Heights here are from the tops of twenty 8 mm balls, on a 68 mm circle, when seated in an overload clutch. This ring presses them down and, when they climb, rises 1.8 mm and trips a switch from the side.

- Slides on a 56.9 mm hub guide that ends at 6.1.
- Disc springs bear on it with their 91 mm outer edge at 7.1, with up to 2,700 N. They tilt either way by up to 9° and must touch only at that edge.
- A spacer, 57.4 across, comes down to 6.1 above the bore and must not be hit at full lift.
- Must shield the balls from chips down to a 95 mm flange whose top is at −8.7.
- Pulley screws stand inside, out to 91 diameter and up to −1.2.
- The switch needs the widest rotating rim; room 110 diameter, up to a height of 15.
- Indoors, greased. 1,500 a year.

Each ball presses with up to 135 N on a flat face, about 2.8 GPa, so that face must be very hard. 16MnCr5 is turned from tube and case-hardened, then ball face and bore are ground. The skirt is only 1.2 mm thick and is kept out of the hardening.

The spring recess is 93 mm wide, and its floor falls toward the bore at 12°. Discs tilted by 9° therefore still bear on their outer edge. The floor also brings the bore down to 3.5 mm thick, so at full lift the ring stays 0.8 mm from the spacer.

The bore is 57 mm, a sliding fit with 0.1 mm play. The skirt's 91.6 mm bore clears the screws by 0.3 mm a side, and its end stands 0.5 mm above the flange. The 100 mm rim is 8.5 mm high and gives the switch its target.

The part in FreeCAD (millimetres):

```python
"""Shift ring, built upward from the skirt's end: the tops of the seated balls are at FACE_H, 8.2 mm.

Heights that end in _Z are counted from the hub's output end instead; the skirt's end is at RING_Z.
"""

import math
import FreeCAD as App
import Part
from FreeCAD import Vector

EDGE = 0.6  # chamfer of the outer rims
BREAK = 0.3  # chamfer of inner edges
BALL_D = 8
TRACK_Z = 21
SEAT_HOLE = 4.6
SEAT_R = 2
BALL_Z = TRACK_Z - SEAT_R + math.sqrt((BALL_D / 2 + SEAT_R) ** 2 - (SEAT_HOLE / 2 + SEAT_R) ** 2)
SPRING_D, SPRING_Z = 91, 34.3
FALL = math.tan(math.radians(12))  # of the floor under the disc springs: turned inside out by 9 degrees, they still bear on their outer edge
RING_D, RING_H, RIM_H, RECESS_D, SKIRT_D, RING_Z = 100, 20, 8.5, 93, 94, 19
RING_BORE, SKIRT_BORE, RING_FILLET = 57, 91.6, 0.5  # the skirt clears the pulley's screws
FACE_H = BALL_Z + BALL_D / 2 - RING_Z  # the face that lies on the balls
FLOOR_OUT, FLOOR_IN = (SPRING_Z - RING_Z + FALL * (d - SPRING_D) / 2 for d in (RECESS_D, RING_BORE))  # the hollow cone under the springs
BEVEL = (RING_D - SKIRT_D) / 2  # 45 degrees under the rim


def half_section(*corners):
    """The outline of a turned piece, from corners given as (diameter, height)."""
    points = [Vector(d / 2, 0, z) for d, z in corners]
    return Part.Face(Part.makePolygon(points + points[:1]))


def rims(piece, *places):
    """The circular edges at the given (diameter, height)."""
    circles = [e for e in piece.Edges if isinstance(e.Curve, Part.Circle)]
    return [e for e in circles if any(math.dist((2 * e.Curve.Radius, e.Curve.Center.z), place) < 1e-3 for place in places)]


rim_h = RING_H - RIM_H
profile = half_section((SKIRT_BORE, 0), (SKIRT_D, 0), (SKIRT_D, rim_h - BEVEL), (RING_D, rim_h), (RING_D, RING_H), (RECESS_D, RING_H),
                       (RECESS_D, FLOOR_OUT), (RING_BORE, FLOOR_IN), (RING_BORE, FACE_H), (SKIRT_BORE, FACE_H))
ring = profile.revolve(Vector(0, 0, 0), Vector(0, 0, 1), 360)
ring = ring.makeChamfer(EDGE, rims(ring, (RING_D, RING_H)))
ring = ring.makeChamfer(BREAK, rims(ring, (RECESS_D, RING_H), (RING_BORE, FLOOR_IN), (RING_BORE, FACE_H), (SKIRT_BORE, 0), (SKIRT_D, 0)))
ring = ring.makeFillet(RING_FILLET, rims(ring, (RECESS_D, FLOOR_OUT), (SKIRT_BORE, FACE_H)))

result = ring
Part.show(result)
```
